At each corner of a small indoor rover, a horizontal deck meets an upright side plate at 90 degrees, both 2 mm acrylic, and this piece joins them from below and outside. Measured from the line where the deck's underside meets the plate's outer face, one M3 screw passes through the deck 21 mm outward and another through the plate 21 mm down; the deck ends 29 mm out and the plate 30 mm down. The worst load is an upward pull of 23 N at the deck screw, with the side plate held still. The yearly need is 200.

An angle that must stay square under two brittle plates is best made of something stiff, so this is 2 mm DC01 steel, laser cut, bent once and zinc plated against rust.

The pull gives 23 x 21 = 483 N mm at the heel. Over a section 16 mm wide and 2 mm thick, that is 45 MPa, far below the steel's yield.

Both legs are 30 mm long with a 3.4 mm hole 21 mm from the heel, so the piece fits either way round and at all four corners. The deck leg stands 1 mm past the deck's edge, and its corners are therefore rounded to 2.5 mm. The bend has an inner radius of 1.5 mm and an outer one of 3.5 mm, which keeps the heel clear of the corner so that both legs lie flat on the plates.

The part in FreeCAD (millimetres):

```python
"""Bracket. The heel lies along x; one leg runs along +y, the other down."""

import FreeCAD as App
import Part
from FreeCAD import Vector

M3_HOLE = 3.4
BRACKET_LEG, BRACKET_W, BRACKET_T, BRACKET_BEND, BRACKET_CORNER, BRACKET_HOLE = 30, 16, 2, 1.5, 2.5, 21

x = -BRACKET_W / 2
section = Part.Face(Part.makePolygon([
    Vector(x, 0, 0),
    Vector(x, 0, -BRACKET_LEG),
    Vector(x, BRACKET_T, -BRACKET_LEG),
    Vector(x, BRACKET_T, -BRACKET_T),
    Vector(x, BRACKET_LEG, -BRACKET_T),
    Vector(x, BRACKET_LEG, 0),
    Vector(x, 0, 0),
]))
bracket = section.extrude(Vector(BRACKET_W, 0, 0))

# The bend, inside and outside
inner = [e for e in bracket.Edges if e.CenterOfMass.distanceToPoint(Vector(0, BRACKET_T, -BRACKET_T)) < 1e-4]
bracket = bracket.makeFillet(BRACKET_BEND, inner)
outer = [e for e in bracket.Edges if e.CenterOfMass.distanceToPoint(Vector(0, 0, 0)) < 1e-4]
bracket = bracket.makeFillet(BRACKET_BEND + BRACKET_T, outer)

# The corners at the leg ends: the only edges as long as the sheet is thick
corners = [e for e in bracket.Edges if abs(e.Length - BRACKET_T) < 1e-4]
bracket = bracket.makeFillet(BRACKET_CORNER, corners)

bracket = bracket.cut(Part.makeCylinder(M3_HOLE / 2, BRACKET_T + 2, Vector(0, BRACKET_HOLE, 1), Vector(0, 0, -1)))
bracket = bracket.cut(Part.makeCylinder(M3_HOLE / 2, BRACKET_T + 2, Vector(0, -1, -BRACKET_HOLE), Vector(0, 1, 0)))

result = bracket
Part.show(result)
```
